Static charge on a drive tray must drain to the cage before the drive's connector touches, which happens in the last 4 mm of travel. This part makes that contact, on the tray's top and right side. In mm, x from the tray's centreline, z from mid-height, y forward from the pan: the cage's edge is at y = 15.5 with the tray home, its roof at z = 13.9 and its right wall at x = 54.5 (±0.1). The part wraps a plastic neck whose faces are at z = 12.5, x = 53.2 and y = 0.9. A steel shield clamps it from behind, with screws of 2.2 at x = -47.8, z = ±9.4 and x = 46, z = ±5.1, and 1.5 pegs at x = -46, z = 0 and x = 41, z = 7. The shield's top flange reaches forward over the neck to y = 3.5, with its underside at z = 12.7. Two recesses in the neck's top, 6.5 wide at x = -27.5 and 25.5, run from y = 12.1 to 15.5 and give the top leaf's tabs room to dip. Air needs the area from x = -31.5 to 26.7, z = ±10.5; light pipes pass at the right, within z = ±5. The tray enters pan first. Production is 100,000 a year.

The leaves must give way by half a millimetre and spring back for years, in a gap of little more than 1 mm. Stainless 301 spring strip of 0.1 mm does that, and a progressive die cuts and bends it in one piece.

A flat web lies between neck and shield, which gives a wide contact and needs no fastener of its own: it hangs on the two pegs and the screws pass through. A large window leaves the air free.

From the web one leaf folds over the top, 94 mm long, and one down the right side. Both rise 1.8 mm off the neck, so they stand 0.5 and 0.6 mm beyond roof and wall. They slope up from the end that enters first, so they ride in without catching. The top leaf touches about 7.8 mm before home.

Slots divide the top leaf's root and soften it. The side leaf has a window 12 mm high for the light pipes.

The model, in FreeCAD:

```python
"""EMI spring. Here y runs backward from the pan's front, so all that lies forward of it is negative."""

import math

import FreeCAD as App
import Part
from FreeCAD import Vector

LAMP_X = 50.7
PEG_D = 1.5
FOIL_T = 0.1
FOIL_R = 0.6
SHIELD_T = 0.8
FRONT = -25.5
BACK = -SHIELD_T - FOIL_T
WALL = 1.5
PLAY = 0.2
NECK_XS = (-50.5, 53.2)
NECK_Z = 12.5
DUCT_XS = (-31.5, -17, -1.5, 14.5, 26.7)  # middles of the walls between the ducts
SCREWS = [(-47.8, -9.4), (-47.8, 9.4), (46, -5.1), (46, 5.1)]
PEGS = [(-46, 0), (41, 7)]  # on the bezel's back: they line up EMI spring and shield, and the first the pan too
CLEAR_D = 2.4
LEAF = [(-4.2, 0), (-9, 1.8), (-13.1, 1.2), (-14.4, 0), (-14.9, 0)]  # depth and rise of both EMI leaves
LEAF_XS, LEAF_Y, LEAF_TABS, TAB_W, LEG_ZS = (-48, 46), -12.6, (-27.5, 25.5), 5.5, (6, 10.5)
SLOT_X, SLOT_PITCH, SLOT_W, SLOT_YS, WIDE_SLOT_XS = -41, 8.7, 3.8, (-2.2, -7.4), (28, 39.5)

X, Y, Z = Vector(1, 0, 0), Vector(0, 1, 0), Vector(0, 0, 1)


def block(xs, ys, zs):
    """A box between two limits on each axis."""
    return Part.makeBox(xs[1] - xs[0], ys[1] - ys[0], zs[1] - zs[0], Vector(xs[0], ys[0], zs[0]))


def fillet_along(shape, axis, radius):
    """The block with its edges along one axis rounded."""
    edges = [e for e in shape.Edges if e.tangentAt(e.FirstParameter).cross(axis).Length < 1e-6]
    return shape.makeFillet(radius, edges)


def strip(points, thickness, radius):
    """The section of bent stock, from the corners of its middle line and the inner radius."""
    points = [Vector(*point) for point in points]
    bend = radius + thickness / 2
    first = (points[1] - points[0]).normalize()
    last = points[0] + Vector(-first.y, first.x, 0) * (thickness / 2)
    edges = []
    for path in (points, points[::-1]):  # up the left side, and back down the other
        ways = [(b - a).normalize() for a, b in zip(path, path[1:])]
        lefts = [Vector(-way.y, way.x, 0) for way in ways]
        for i, corner in enumerate(path[1:-1]):
            turn = math.copysign(1, ways[i].cross(ways[i + 1]).z)
            inward = (ways[i + 1] - ways[i]).normalize()
            centre = corner + inward * (bend / math.cos(ways[i].getAngle(ways[i + 1]) / 2))
            r = bend - turn * thickness / 2
            a = centre - lefts[i] * (turn * r)
            b = centre - inward * r
            c = centre - lefts[i + 1] * (turn * r)
            edges += [Part.LineSegment(last, a).toShape(), Part.Arc(a, b, c).toShape()]
            last = c
        for side_offset in (thickness / 2, -thickness / 2):
            end = path[-1] + lefts[-1] * side_offset
            edges.append(Part.LineSegment(last, end).toShape())
            last = end
    return Part.Face(Part.Wire(edges))


web_y, top, side = BACK + FOIL_T / 2, NECK_Z + FOIL_T / 2, NECK_XS[1] + FOIL_T / 2
web_z, web_x = top - 1.5, side - 1.5
web_ys = (BACK, BACK + FOIL_T)

web = fillet_along(block((NECK_XS[0], web_x), web_ys, (-NECK_Z, web_z)), Y, 0.5)
top_leaf = strip(
    [(web_y, web_z - 1), (web_y, top), *[(y, top + rise) for y, rise in LEAF]],
    FOIL_T,
    FOIL_R,
).extrude(Z * (LEAF_XS[1] - LEAF_XS[0]))
# stand the section up in the YZ plane
top_leaf.Placement = App.Placement(Vector(LEAF_XS[0], 0, 0), App.Rotation(Vector(1, 1, 1), 120))
side_leaf = strip(
    [(web_x - 1, web_y), (side, web_y), *[(side + rise, y) for y, rise in LEAF[1:]]],
    FOIL_T,
    FOIL_R,
).extrude(Z * (2 * LEG_ZS[1]))
side_leaf.translate(Vector(0, 0, -LEG_ZS[1]))
spring = web.fuse(top_leaf).fuse(side_leaf).removeSplitter()

# the top leaf's tabs and slots
leaf_zs = (NECK_Z - 0.1, NECK_Z + 2.9)
between_tabs = block(LEAF_XS, (FRONT, LEAF_Y + 2), leaf_zs).cut(
    fillet_along(block(LEAF_XS, (LEAF_Y, 0), leaf_zs), Z, 1.2)
)
for x in LEAF_TABS:
    tab = block((x - TAB_W / 2, x + TAB_W / 2), (LEAF_Y - 5, LEAF_Y + 5), leaf_zs)
    between_tabs = between_tabs.cut(tab)
spring = spring.cut(between_tabs)
for i in range(8):
    x = SLOT_X + i * SLOT_PITCH
    slot = block((x - SLOT_W / 2, x + SLOT_W / 2), SLOT_YS[::-1], leaf_zs)
    spring = spring.cut(fillet_along(slot, Z, 0.4))
wide_slot = fillet_along(block(WIDE_SLOT_XS, SLOT_YS[::-1], leaf_zs), Z, 0.4)
spring = spring.cut(wide_slot)

# the side leaf's tabs, and its window for the light pipes
side_xs = (LAMP_X - WALL, LAMP_X - WALL + 8)
for ys in ((FRONT, LEAF_Y), (SLOT_YS[1], 1)):
    spring = spring.cut(fillet_along(block(side_xs, ys, (-LEG_ZS[0], LEG_ZS[0])), X, 0.4))

spring = spring.cut(fillet_along(block((DUCT_XS[0], DUCT_XS[-1]), web_ys, (-10.5, 10.5)), Y, 1))

# for the bezel's screws and pegs
for places, diameter in ((SCREWS, CLEAR_D), (PEGS, PEG_D + PLAY)):
    for x, z in places:
        spring = spring.cut(Part.makeCylinder(diameter / 2, FOIL_T, Vector(x, BACK, z), Y))

result = spring.removeSplitter()
Part.show(result)
```
